- Closes the open side of a planet carrier and supports the free ends of its three planet pins.
- Datum: the end faces of the carrier's three posts, which the plate lies on.
- Pins: 4 mm, hardened, standing 2 mm proud of that datum on radius 16.2, at 0°, 120° and 240°.
- Posts: M3 threads on radius 16.2 at 60°, 180° and 300°.
- A sun gear 22.8 mm across must pass through the middle during assembly.
- Round it is a housing bore of 41.8 mm; the motor's face is 6.8 mm from the datum. Screw heads need part of that depth.
- Each pin end pushes sideways with up to 257 N, in either direction of turning.
- The pins must not creep out lengthwise. It turns in grease at up to 333 rpm; 10,000 a year.

The pins fix where this plate sits, so it needs accurate pin holes and loose screw holes. It is a flat ring of C45, 41 mm outside, 24 inside and 3 thick, blanked in a compound die. The screw holes and vents are then drilled, and the pin seats milled with flat floors and finished with a bottoming reamer, in one set-up. A drill's point, about 1.2 mm long, would leave the floors of the seats only 0.1 mm thick round the vents.

The pin seats are 4.02 mm, so the plate slips over three pins at once, helped by 0.3 mm lead-ins. They stop 2.3 mm deep, and the 0.7 mm floor keeps the pins from walking out. A 2 mm vent goes through each floor. About 1.4 mm of each pin bears fully: 257 / (4 x 1.4) = 46 MPa, which soft C45 takes.

The screw holes are 3.4 mm, so the screws only clamp. The side load passes to the posts by friction, which needs 257 / 0.15 = 1.7 kN a screw at full load.

The model, in CadQuery:

```python
"""Retaining plate. Closes the carrier and supports the rear ends of the pins; z = 0 is the face toward the motor, and z = 3 the face that lies on the posts."""

import math
import cadquery as cq

SLIP = 0.02  # play of a pin in its seat in this plate
PIN_LEAD_IN = 0.3
M3_CLEAR = 3.4
MODULE = 0.6
SUN_TEETH, PLANET_TEETH, PLANETS = 36, 18, 3
PLANET_R = MODULE * (SUN_TEETH + PLANET_TEETH) / 2
PIN_D = 4
PIN_IN_PLATE, PIN_ROOM, PIN_VENT_D = 2, 0.3, 2  # the pins are shut in between the floors of their holes
CARRIER_D = 41
CARRIER_BORE = 24
PLATE_T = 3


def polar(r, angle):
    return r * math.cos(math.radians(angle)), r * math.sin(math.radians(angle))


PLANET_ANGLES = [360 / PLANETS * k for k in range(PLANETS)]
PINS = [polar(PLANET_R, a) for a in PLANET_ANGLES]
POSTS = [polar(PLANET_R, a + 180 / PLANETS) for a in PLANET_ANGLES]


plate = (
    cq.Workplane("XY")
    .circle(CARRIER_D / 2)
    .circle(CARRIER_BORE / 2)
    .extrude(PLATE_T)
)

# pin seats with their vents and lead-ins
plate = (
    plate.faces(">Z")
    .workplane(origin=(0, 0, 0))
    .pushPoints(PINS)
    .cboreHole(PIN_VENT_D, PIN_D + SLIP, PIN_IN_PLATE + PIN_ROOM)
    .faces(">Z")
    .edges(cq.selectors.RadiusNthSelector(0))
    .chamfer(PIN_LEAD_IN)
)

# screw holes at the posts
plate = (
    plate.faces(">Z")
    .workplane(origin=(0, 0, 0))
    .pushPoints(POSTS)
    .hole(M3_CLEAR)
)

result = plate
```
